Behind the upper left front of a laboratory machine lie a 24 Nm gear motor and solvent hoses, so the panel there may open only with a tool, and its fasteners must disappear behind the door on its right. Measured from the cabinet's left side (x), its front plane (y, rearward) and the floor (z), the panel swings on a 5 mm upright rod at x = 8, y = 10, between a washer at z = 761 and a spacer at z = 1,087 mm; the carcass front is at y = 21, with a 6 mm foam strip down the left edge to be squeezed by a third. On the right, a carcass flange from x = 353.5 to 380.5 has 3.3 mm pilot holes at x = 366.5, z = 776 and 1,072, and foam between z = 791 and 1,057; the door begins at x = 356.5 and its rim ends at y = 17. The panel bears little but its own weight, and 600 are made a year.

A shallow folded pan suits this: 1.5 mm steel DC01, laser-cut, brushed, folded on all four sides and powder coated. It measures 351.5 x 326 mm, from x = 2 to x = 353.5, which leaves a 3 mm gap to the door, and weighs 135,000 mm² x 1.5 mm x 7.85 g/cm³ = 1.6 kg.

The rim is 17 mm deep. It stops 4 mm short of the carcass and so squeezes the 6 mm foam by a third. With the panel's left edge at x = 0, flush with the cabinet's side, opening it would spoil this seal, though: the rim's rear left corner would be 10.6 mm from the rod's axis, swing back to y = 20.6 and scrape across the 8 mm wide strip with only 0.4 mm left for the foam. The left edge is therefore drawn in by 2 mm, to x = 2. The corner is then 9.2 mm from the axis and leaves the foam 1.8 mm as it passes, and 1.6 mm of steel remains between each rod hole and the end of its flange. The panel must open no further than 120 degrees, or its front fold digs into the strip; nothing stops it there, so a label on its inside says so. Holes of 5.4 mm in the top and bottom flanges run on the 5 mm rod.

Two tongues continue the right flange back to the carcass and turn 22 mm to the right, behind the door. They lie flat on the carcass flange, 2.5 mm behind the door's rim, and each has a 5 mm hole for a 4.2 mm tapping screw. With the door shut, nobody can reach the screws. Each tongue is 22 mm high and ends 4 mm from the foam, so the strip stays unbroken.

CAD program (build123d, mm):

```python
"""Service panel."""

from math import radians, tan
from build123d import *

LEFT = (-1, 0, 0)
RIGHT = (1, 0, 0)
AFT = (0, 1, 0)
DOWN = (0, 0, -1)
UP = (0, 0, 1)
CUT, KEEP = Mode.SUBTRACT, Mode.INTERSECT
ON_END = (Align.CENTER, Align.CENTER, Align.MIN)
W = 710
T = 1.5
TOP_Z = 1090
FRONT = 21
DECK_Z = 760
LEAF_D = 17
GAP = 3
WASHER_T = 1
SPLIT = (W - GAP) / 2
LEFT_EDGE = 2  # drawn in, so that the rim's rear corner spares the foam strip as the panel swings
HIGH_LEAF = (DECK_Z + WASHER_T, TOP_Z - GAP)
PIVOTS = [(8, 10), (W - 8, 10)]
ROD_HOLE = 5.4
TONGUE = 22  # how far the tongues turn to the right, behind the door
PANEL_SCREWS = [(SPLIT + 13, FRONT - T, z) for z in (776, 1072)]


def facing(point, axis):
    return Plane(point, z_dir=axis).location


def block(a, b, mode=Mode.ADD):
    """A box between two corners."""
    with Locations((Vector(a) + Vector(b)) / 2):
        Box(*(abs(q - p) for p, q in zip(a, b)), mode=mode)


def pegs(points, d, length, axis=UP, mode=Mode.ADD, draft=0):
    """Cylinders that start at the points and run along the axis; with draft they widen that way."""
    with Locations(*[facing(p, axis) for p in points]):
        if draft:
            Cone(d / 2, d / 2 + length * tan(radians(draft)), length, align=ON_END, mode=mode)
        else:
            Cylinder(d / 2, length, align=ON_END, mode=mode)


def holes(points, d, axis=UP, reach=4):
    """Holes through whatever lies within reach of the points."""
    pegs([Vector(p) - Vector(axis) * reach for p in points], d, 2 * reach, axis, CUT)


def pan(a, b, up, flanges, t=T):
    """A sheet between the outside corners a and b, with flanges {side: outside height} folded toward up at a radius of t; each laps those listed after it."""
    up, zone = Vector(up), 2 * t

    def inset(sides, by):
        return (Vector(a) - sum((Vector(s) * by for s in sides if sum(s) < 0), Vector()), Vector(b) - sum((Vector(s) * by for s in sides if sum(s) > 0), Vector()))

    def edge(corners, side):
        (p, q), out = corners, Vector(side)
        return [v + out * (max(p.dot(out), q.dot(out)) - v.dot(out)) for v in (p, q)]

    with BuildPart() as sheet:
        flat = inset(flanges, zone)
        block(flat[0], flat[1] + up * t)
        for k, (side, high) in enumerate(flanges.items()):
            p, q = edge(flat, side)
            with BuildSketch(Plane((p + q) / 2 + up * zone, side, Vector(side).cross(up))):
                Circle(zone)
                Circle(t, mode=CUT)
                Rectangle(zone, zone, align=(Align.MIN, Align.MAX), mode=KEEP)
            extrude(amount=(q - p).length / 2, both=True)
            p, q = edge(inset(list(flanges)[:k], t + 0.2), side)
            block(p + up * zone, q + up * high - Vector(side) * t)
    return sheet.part


def leaf(x, z, tongues=()):
    with BuildPart() as p:
        add(pan((x[0], 0, z[0]), (x[1], 0, z[1]), AFT, dict.fromkeys((LEFT, RIGHT, DOWN, UP), LEAF_D)))
        for low, high in tongues:
            add(pan((x[1] - T, LEAF_D / 2, low), (x[1] - T, FRONT, high), RIGHT, {AFT: TONGUE}))
        holes([(*at, level) for at in PIVOTS for level in z], ROD_HOLE)
    return p.part


with BuildPart() as p:
    add(leaf((LEFT_EDGE, SPLIT), HIGH_LEAF, [(z - 11, z + 11) for _, _, z in PANEL_SCREWS]))
    holes(PANEL_SCREWS, 5, AFT)

result = p.part
```
